A handling robot stands on a welded pedestal, and this part ties the pedestal to a concrete floor.

- The pedestal's foot is 690 mm square and 25 mm thick. Its four M20 bolts stand on a 605 mm square about the centre and are screwed in from above, with no access from below.
- The floor takes bonded M20 anchors with 37 mm washers. They must be reachable with the pedestal in place.
- Grout is poured underneath after levelling.
- An emergency stop tips the pedestal with up to 14 kNm, in any direction.
- Floor space is 950 x 950 mm.
- Coolant mist and foot traffic.
- 1,200 a year.

The bolts enter from above and nobody can hold a nut below, so the part must be thick enough to carry M20 threads. I take 25 mm S235 plate, laser-cut, with four tapped holes. Tipped over the foot's edge, the two far bolts share 14 kNm at 648 mm: 10.8 kN each, or 44 MPa in an M20.

The outline is 845 mm square with 40 mm corners. That leaves a border round the foot for eight 22 mm anchor holes, in two rows 388 mm either side of the centre. Their washers clear the foot by 24 mm. Tipping pulls each anchor with only about 5 kN.

Two 50 mm grout holes lie 376 mm from the centre on the other two sides, just outside the foot, so they stay open after the pedestal is on. The upper edges are broken for hands and boots, and the plate is painted.

The model, in CadQuery:

```python
"""Floor plate."""

import cadquery as cq

PLATE = 25
FLOOR_W = 845
FOOT_BOLTS = 605
CORNERS = ((1, 1), (-1, 1), (-1, -1), (1, -1))
ANCHORS = [(sx * 388, sy * y) for sx, sy in CORNERS for y in (388, 262)]
GROUT_HOLES = [(0, 376), (0, -376)]
FLOOR_TAPS = [(sx * FOOT_BOLTS / 2, sy * FOOT_BOLTS / 2) for sx, sy in CORNERS]

plate = (
    cq.Workplane("XY")
    .rect(FLOOR_W, FLOOR_W)
    .extrude(PLATE)
    .edges("|Z")
    .fillet(40)
    .faces(">Z")
    .workplane(origin=(0, 0, PLATE))
    .pushPoints(ANCHORS)
    .hole(22)
    .pushPoints(GROUT_HOLES)
    .hole(50)
    .pushPoints(FLOOR_TAPS)
    .hole(20)
)

result = plate
```
